We need the long wall of a tray that holds loose parts under a toy workbench: two per bench, 20,000 a year, one shape for front and back.

Take the middle of the wall's lower edge, on its outer face, as zero.

- Two legs stand flat against the outer face, centred 154 mm to either side. Through each comes a wooden bolt, 12.5 mm across, 24 mm up. It reaches 24 mm past the outer face and must fill a 15 mm thick nut, 25 mm across flats.
- The short end walls are 9 mm thick and 42 mm high. Their outer faces are 185 mm to either side, and they end 4.5 mm short of the outer face.
- The floor is a 4 mm board, its underside 4 mm up and its edge 5 mm in from the outer face.

A child may press 200 N into the tray close to this wall. Hands reach in constantly.

With 24 mm of bolt and a 15 mm nut, 9 mm is left for the wall. Birch plywood of that thickness suits it: it can be grooved and rebated half through without splitting. The blank is 370 x 42 mm, sawn to size.

Both joints are cut 4.5 mm deep. A 4.2 mm groove holds the floor above a 4 mm lip, so the load rests on wood as well as on glue. A 9 mm long rebate at each end takes the end wall and hides its end.

The bolt holes are 14 mm, which gives 1.5 mm of play for lining up with the legs. At 24 mm up, the nut's corners clear the floor.

If one wall takes all 200 N halfway between the bolts, the 33.8 mm above the groove see 200 × 308/4 ÷ (9 × 33.8²/6) = 9 MPa. Long edges are rounded to 1.5 mm and the outer corners to 3 mm for the hands.

CAD program (CadQuery, mm):

```python
"""Tray side."""

import cadquery as cq

FIT = 0.2
HOLE = 14
TRAY_L = 370
TRAY_H = 42
TRAY_Z = 92
WALL_T = 9
WALL_EDGE = 1.5
TRAY_CORNER = 3
FLOOR_T, LIP, REBATE = 4, 4, WALL_T / 2  # the floor lies in a groove, on a lip
TRAY_BOLT_Z = 116
LEG_X = 154


def tray_wall(length):
    """The inner face lies up, with the floor's groove near its lower edge."""
    groove = cq.Workplane(origin=(0, LIP + (FLOOR_T + FIT) / 2, WALL_T - REBATE)).box(
        length, FLOOR_T + FIT, REBATE, centered=(True, True, False)
    )
    return (
        cq.Workplane()
        .box(length, TRAY_H, WALL_T, centered=(True, False, False))
        .edges("|X")
        .fillet(WALL_EDGE)
        .cut(groove)
    )


outline = (
    cq.Workplane()
    .box(TRAY_L, TRAY_H, 2 * WALL_T, centered=(True, False, False))
    .edges("|Y")
    .fillet(TRAY_CORNER)
)
rebates = (
    cq.Workplane(origin=(0, TRAY_H / 2, WALL_T - REBATE))
    .pushPoints([(-(TRAY_L - WALL_T) / 2, 0), ((TRAY_L - WALL_T) / 2, 0)])
    .box(WALL_T, TRAY_H, REBATE, centered=(True, True, False))
)
holes = (
    cq.Workplane()
    .pushPoints([(-LEG_X, TRAY_BOLT_Z - TRAY_Z), (LEG_X, TRAY_BOLT_Z - TRAY_Z)])
    .circle(HOLE / 2)
    .extrude(WALL_T)
)

result = tray_wall(TRAY_L).intersect(outline).cut(rebates).cut(holes)
```
